A lift-out tray in a jewellery box rests on ledges along the front and back walls, one of these parts on each, 3,000 a year. The walls are 103 mm apart inside, and liners close the two ends of the well, 162.5 mm apart. The tray is 101 mm wide, so it can shift 1 mm either way from the middle, and its underside must lie 17 mm above the box's bottom panel. With its jewellery it weighs about 6 N. At least 85 mm must stay clear between the front and back ledges, for bracelets and chains.

This is a plain rosewood strip, 162 × 4 × 17 mm, stained and lacquered like the walls it is glued to. It stands on the bottom panel, so the tray's weight goes straight down through the wood and the glue only keeps the strip in place.

Thickness is a balance between bearing and room. With the tray pushed fully to the other side, the gap at this wall is 2 mm, and a 4 mm strip still has 2 mm under the tray. Two such strips leave 95 mm clear between them.

It runs the whole length of the well, less 0.5 mm so that it drops in without trimming. Small corner blocks would carry the load too, but each would have to be placed by hand, and chains would catch behind them. Sawing from planed strip is all the machining it needs.

CAD program (FreeCAD, mm):

```python
"""Runner."""

import FreeCAD as App
import Part
from FreeCAD import Vector

LENGTH = 190.5
WALL = 8
PANEL_T = 4
BOTTOM_UP = 4
INSIDE_L = LENGTH - 2 * WALL
FLOOR_Z = BOTTOM_UP + PANEL_T
LINER_T = 6
TRAY_Z = 25
RUNNER_T = 4
RUNNER_PLAY = 0.5
WELL_L, RUNNER_H = INSIDE_L - 2 * LINER_T, TRAY_Z - FLOOR_Z
length = WELL_L - RUNNER_PLAY
width = RUNNER_T
thickness = RUNNER_H

result = Part.makeBox(length, width, thickness, Vector(-length / 2, -width / 2, 0))
Part.show(result)
```
